We need the front half of the robot's head, white and friendly, with a small smile.

Datum: the foot of the steel head frame, on the neck's axis.
- Frame: an upright plate whose front face is 32 ahead. Four 4.5 holes, 22 each side, at 36 and 148 up. It carries the head.
- Rear half: meets yours 8 behind the axis, about 198 wide, top at 204 up. M4 screws from the rear, 45 each side, at 26 and 156 up.
- Ear pods: on a cross axis in that joint, 76 up. Each is 104 across, with a 70 mm neck between flanges 4.3 apart; the outer flange starts 74 from the middle.
- Visor: two 60 mm circles, 84 apart, joined by a 36 mm bridge, 96 up and 1.9 thick. Lamps sit behind it.
- Neck: a barrel of 34 radius at 6 down, swelling to 50 at 54 down. The head turns over it and must shed drips.

Worst load: a 50 N push on the face. Ten a year, no moulds.

Printing in nylon powder gives this half its recesses, collars and bosses in one piece with no mould. It is then filled, sanded and painted white.

The wall is 4 mm because the visor is let into it. Its recess is 2 mm deep with 0.3 mm of play, and the opening behind is 3 mm smaller all round than the visor. That leaves a 2 mm thick ledge for the glue, and the visor lies flush. The smile is a groove of the same depth, 5 mm wide.

Four 12 mm bosses run back to the frame's front face, so a push on the face goes straight into steel. Four 14 mm bosses at the joint take the rear half's screws. All eight have threaded inserts.

At each side a 4 mm collar with a half-round mouth fits the ear's groove, and the rear half closes it. No ear needs a screw. The underside is hollowed to follow the neck with a 2 mm gap and overlaps it, so drips fall outside.

The model, in CadQuery:

```python
"""Face shell. It faces -y; z is the height above the floor, and the foot of the head frame is at z = 1396, on the neck's axis."""

import math
import cadquery as cq

HEAD = [
    (1358, 8, -42, -26, 2), (1361, 25, -62, -4, 2), (1372, 47, -83, 27, 2), (1392, 67, -98, 56, 2), (1420, 84, -106, 80, 2.05),
    (1455, 95, -109, 95, 2.1), (1495, 99, -109, 99, 2.1), (1532, 95, -105, 92, 2.1), (1563, 80, -91, 74, 2.1), (1585, 56, -66, 48, 2.05),
    (1597, 27, -35, 17, 2), (1600, 8, -17, -1, 2)]
HEAD_WALL = 4
NECK = [(43, 1316), (50, 1342), (34, 1390)]  # radius and height of the barrel's foot, belly and top
NECK_GAP = 2
BRIDGE_TOP = 1274
HEAD_FRAME_Y = -32
FACE_SCREWS = [(s * 22, z) for z in (1432, 1544) for s in (1, -1)]
HEAD_SCREWS = [(s * 45, z) for z in (1422, 1552) for s in (1, -1)]
EYE_X = 42
EYE_Z = 1492
VISOR_R, VISOR_BRIDGE, VISOR_T = 30, 36, 2
MOUTH_Z, MOUTH_W = 1407, 42
EAR_Y = 8
EAR_Z = 1472
EAR_D = 104
EAR_ROOT = 74
EAR_NECK_D = 70


def polar(radius, degrees):
    return radius * math.cos(math.radians(degrees)), radius * math.sin(math.radians(degrees))


def section(z, half, front, back, n):
    """One level outline of a shell; it is widest half way back."""
    points = []
    for k in range(24):
        c, s = polar(1, 15 * k)
        r = (abs(s) ** n + abs(c) ** n) ** (-1 / n)
        points.append(cq.Vector(half * r * s, (front + back) / 2 + (back - front) / 2 * r * c, z))
    return cq.Wire.assembleEdges([cq.Edge.makeSpline(points, periodic=True, parameters=list(range(25)))])


def shrunk(rows, wall):
    """The rows of a closed, round body that is a wall smaller on every side."""
    spans = [(rows[0][0], rows[-1][0]), (-max(r[1] for r in rows), max(r[1] for r in rows)), (min(r[2] for r in rows), max(r[3] for r in rows))]
    fit = lambda v, span: span[0] + wall + (v - span[0]) * (1 - 2 * wall / (span[1] - span[0]))
    return [(fit(z, spans[0]), fit(half, spans[1]), fit(front, spans[2]), fit(back, spans[2]), n) for z, half, front, back, n in rows]


def head_body(wall=0):
    return cq.Workplane(obj=cq.Solid.makeLoft([section(*row) for row in shrunk(HEAD, wall)]))


SIDES = (1, -1)  # left, right


def ear_disc(side, x, radius, length):
    """A disc on the ear's axis, from x outward."""
    return cq.Workplane("YZ", origin=(side * x, EAR_Y, EAR_Z)).circle(radius).extrude(side * length)


def pins(points, y, radius, length):
    """Round pins from y forward."""
    return cq.Workplane("XZ", origin=(0, y, 0)).pushPoints(points).circle(radius).extrude(length)


def neck_body(outward_by):
    foot, belly, top = [(r + outward_by, z) for r, z in NECK]
    return (
        cq.Workplane("YZ")
        .moveTo(*foot)
        .threePointArc(belly, top)
        .lineTo(0, top[1])
        .lineTo(0, BRIDGE_TOP)
        .lineTo(foot[0], BRIDGE_TOP)
        .close()
        .revolve(360, (0, 0, 0), (0, 1, 0))
    )


def goggles(grown):
    """The visor's outline, drawn forward through the face: two circles and a waisted bridge."""
    r, waist = VISOR_R + grown, VISOR_BRIDGE / 2 + grown
    hollow = (EYE_X ** 2 + waist ** 2 - r ** 2) / (2 * (r - waist))  # touches both circles
    t = r / (r + hollow)
    x, z = EYE_X * (1 - t), (waist + hollow) * t
    return (
        cq.Workplane("XZ", origin=(0, -45, EYE_Z))
        .moveTo(x, z)
        .threePointArc((EYE_X + r, 0), (x, -z))
        .threePointArc((0, -waist), (-x, -z))
        .threePointArc((-EYE_X - r, 0), (-x, z))
        .threePointArc((0, waist), (x, z))
        .close()
        .extrude(80)
    )


def smile(width=5, sag=4):
    """The mouth's curved slot, drawn forward through the face."""
    radius = ((MOUTH_W / 2) ** 2 + sag ** 2) / (2 * sag)
    tip = math.degrees(math.asin(MOUTH_W / 2 / radius))
    inner, outer = radius - width / 2, radius + width / 2
    return (
        cq.Workplane("XZ", origin=(0, -60, MOUTH_Z - 3 + radius))
        .moveTo(*polar(outer, -90 - tip))
        .threePointArc((0, -outer), polar(outer, -90 + tip))
        .tangentArcPoint(polar(inner, -90 + tip), relative=False)
        .threePointArc((0, -inner), polar(inner, -90 - tip))
        .tangentArcPoint(polar(outer, -90 - tip), relative=False)
        .close()
        .extrude(60)
    )


def head_shell():
    """The head before it is parted, with its bosses and the two collars that hold the ears."""
    room = (
        head_body(HEAD_WALL)
        .cut(pins(HEAD_SCREWS, 150, 7, 300))
        .cut(pins(FACE_SCREWS, HEAD_FRAME_Y, 6, 100))
    )
    for s in SIDES:
        room = room.cut(ear_disc(s, EAR_ROOT - 4, EAR_D / 2 + 4, 40))
    shell = head_body().cut(room).cut(neck_body(NECK_GAP))
    for s in SIDES:
        shell = shell.cut(ear_disc(s, EAR_ROOT, EAR_D / 2 + 0.4, 40))
        shell = shell.cut(ear_disc(s, EAR_ROOT - 6, EAR_NECK_D / 2 + 0.3, 46))
    return shell


recesses = goggles(0.3).union(smile()).cut(head_body(VISOR_T))
front_half = cq.Workplane("XZ", origin=(0, EAR_Y, 1500)).rect(300, 400).extrude(200)

result = (
    head_shell()
    .intersect(front_half, clean=True)
    .cut(recesses)
    .cut(goggles(-3))
    .cut(pins(HEAD_SCREWS, EAR_Y, 5 / 2, 12))  # M4 inserts
    .cut(pins(FACE_SCREWS, HEAD_FRAME_Y, 5 / 2, 12))
)
```
